- Side wall of a centrifugal blower's housing, on the air inlet side, and one of its two feet. The blower stands in an air shower's side cabinet.
- Datum: shaft axis, on the face toward the housing; x sideways, y up; mm.
- The housing's curved wall, 1.21 thick, ends on this face. Its inside lies at x -127 and +158, y -143 and +104; the corner at x -127, y +104 is rounded to a radius of 110. The outlet rises between x 52 and 158 to y 170.
- The wheel, 180 in diameter, goes in and out through this side.
- A bell-mouth ring then covers the opening: flange 220, three M4 screws on a 101 radius.
- Two rubber mounts with M6 threads: x ±108, tops at y -195, 30 outward from the face.
- Load: 13 kg blower on four such mounts; 2800 rpm.
- Room: x -165 to +180.
- 400 a year.

The wheel must come out without opening the welded housing. The hole is therefore 186, which gives the 180 wheel 3 mm a side, and the ring's flange covers it by 17.

The ring's screws go into threads in the plate, so no loose nut can fall into the wheel. At 2.66 thick the plate holds 2.66 / 0.7 = 3.8 turns of M4; the 1.21 sheet of the curved wall would hold fewer than two.

The outline stands 8 mm outside the inner face of the curved wall at sides and top. That leaves 6.8 beyond its metal for the weld.

The lower end is folded outward into a foot 50 deep, which saves a bracket. Two mounts carry about 64 N. At a lever of 27 mm this gives 64 x 27 / (301 x 2.66² / 6) = 5 MPa in the fold.

Galvanised sheet is laser-cut, folded once and tapped. The welded housing is then powder coated with the threads masked.

The part in CadQuery (millimetres):

```python
"""Scroll inlet plate."""

import cadquery as cq

STOUT = 1.9
PLATE = 2.66
TUBE = 38.1
CLEAR = {3: 3.4, 4: 4.5, 5: 5.5, 6: 6.6, 8: 9, 10: 11}
FLOOR = TUBE + STOUT
BLOWER_Z = 260
SCROLL_RIM = 8
OUTLET_TOP = 170
SCROLL_OUT = 158
SCROLL_IN = 127
SCROLL_UP = 104
TONGUE = 52
SCROLL_RADII = (148, 133, 110, 10)
MOUNT_H = 25
MOUNT_X = 108
FOOT_DROP = BLOWER_Z - FLOOR - MOUNT_H
INLET_FOOT, FOOT_INSET = 50, 20
INLET_HOLE = 186
INLET_SCREWS = 101


def scroll_plate(foot):
    """A side of the scroll on z = 0, running down into a foot; foot is the depth of that fold, outward from z = 0."""
    left, right = -SCROLL_IN - SCROLL_RIM, SCROLL_OUT + SCROLL_RIM
    side = (
        cq.Workplane("XY")
        .polyline([(left, -FOOT_DROP), (right, -FOOT_DROP), (right, OUTLET_TOP), (TONGUE - SCROLL_RIM, OUTLET_TOP),
                   (TONGUE - SCROLL_RIM, SCROLL_UP + SCROLL_RIM), (left, SCROLL_UP + SCROLL_RIM)])
        .close()
        .extrude(PLATE)
        .edges("|Z").edges("<X").edges(">Y")
        .fillet(SCROLL_RADII[2])
    )
    flange = (
        cq.Workplane("XY")
        .box(right - left, PLATE, foot, centered=False)
        .translate((left, -FOOT_DROP, 0))
    )
    inside = cq.selectors.NearestToPointSelector(((left + right) / 2, -FOOT_DROP + PLATE, PLATE))
    return (
        side.union(flange)
        .edges(inside).fillet(PLATE)
        .edges("|X").edges("<Y").edges("<Z").fillet(2 * PLATE)
    )


result = (
    scroll_plate(INLET_FOOT)
    .copyWorkplane(cq.Workplane("XY"))
    .circle(INLET_HOLE / 2)
    .cutBlind(4)
    .copyWorkplane(cq.Workplane("XY"))
    .polarArray(INLET_SCREWS, 0, 360, 3)
    .circle(4 / 2)
    .cutBlind(4)
    .copyWorkplane(cq.Workplane("XZ", origin=(0, -FOOT_DROP, 0)))
    .pushPoints([(s * MOUNT_X, INLET_FOOT - FOOT_INSET) for s in (-1, 1)])
    .circle(CLEAR[6] / 2)
    .cutBlind(-4)
)
```
